Half of the sprung driver pins in a pin-tumbler lock should make picking harder: when the plug is turned while someone lifts the pins, they should tilt and catch instead of slipping clear. Design that driver. It slides in a Ø3 chamber in the housing and, when locked, stands 1.0 to 1.45 mm into an equal hole in the plug. With the right key its top lies at the joint between the two, and 14.8 mm remain from there down to the spring's seat. The spring is 2.7 outside and needs about 8.8 of that. The plug is Ø12.95, and 2.5 N·m on it may fall on a single pin, 386 N. It must drop back into its chamber without hanging up in normal use. Greased. Three per lock, 600,000 a year.

A round pin off an automatic lathe, turned from soft 420F stainless steel and then hardened, suits both the shape and 600,000 a year. It is Ø2.9, for 0.1 mm of play, and 6 mm long, which leaves the spring its 8.8 mm.

The catch comes from a Ø2 waist between two heads 0.7 mm long. When locked, the joint crosses the pin 1.0 to 1.45 mm below its top, so it falls on the waist. If the plug turns a little, the pin tilts and the step under the head, 0.25 mm of it flat, hooks on the hole's edge.

The waist must also hold: 386 N over its 3.1 mm² is about 123 MPa in shear, but it bends too. The plug pushes on the head, whose full width ends 0.5 mm below the top, and the chamber's edge holds the waist up to 1.3 mm below the top, since the round joint lies 0.15 mm higher at the hole's sides. Over those 0.8 mm, 386 N makes 309 N·mm, about 390 MPa in the Ø2 waist, while free-cutting brass yields at some 310 MPa. In brass the pin would therefore miss the load by about a quarter. So it is of 420F stainless steel, hardened and tempered to a yield of at least 1000 MPa, about 2.5 times the bending stress.

A 0.2 mm chamfer under each head leads it back into the chamber. Both ends are alike, with 0.05 mm chamfers, so the pin can be loaded either way up.

CAD program (CadQuery, mm):

```python
"""Spool pin, of 420F stainless steel, hardened and tempered to a yield of at least 1000 MPa."""

import cadquery as cq

PIN_D = 2.9
DRIVER_L, DRIVER_CHAMFER = 6, 0.05
SPOOL_WAIST_D, SPOOL_HEAD_L, SPOOL_LEAD = 2, 0.7, 0.2  # a chamfer under each head leads it back into the chamber


def make_driver_pin():
    return (
        cq.Workplane("XY")
        .circle(PIN_D / 2)
        .extrude(-DRIVER_L)
        .edges("%CIRCLE")
        .chamfer(DRIVER_CHAMFER)
    )


waist = (
    cq.Workplane("XY", origin=(0, 0, -SPOOL_HEAD_L))
    .circle(PIN_D)
    .circle(SPOOL_WAIST_D / 2)
    .extrude(2 * SPOOL_HEAD_L - DRIVER_L)
)

pin = make_driver_pin().cut(waist)
pin = (
    pin.edges("%CIRCLE")
    .filter(
        lambda e: e.radius() > (SPOOL_WAIST_D + PIN_D) / 4
        and SPOOL_HEAD_L / 2 < -e.Center().z < DRIVER_L - SPOOL_HEAD_L / 2
    )
    .chamfer(SPOOL_LEAD)
)

result = pin
```
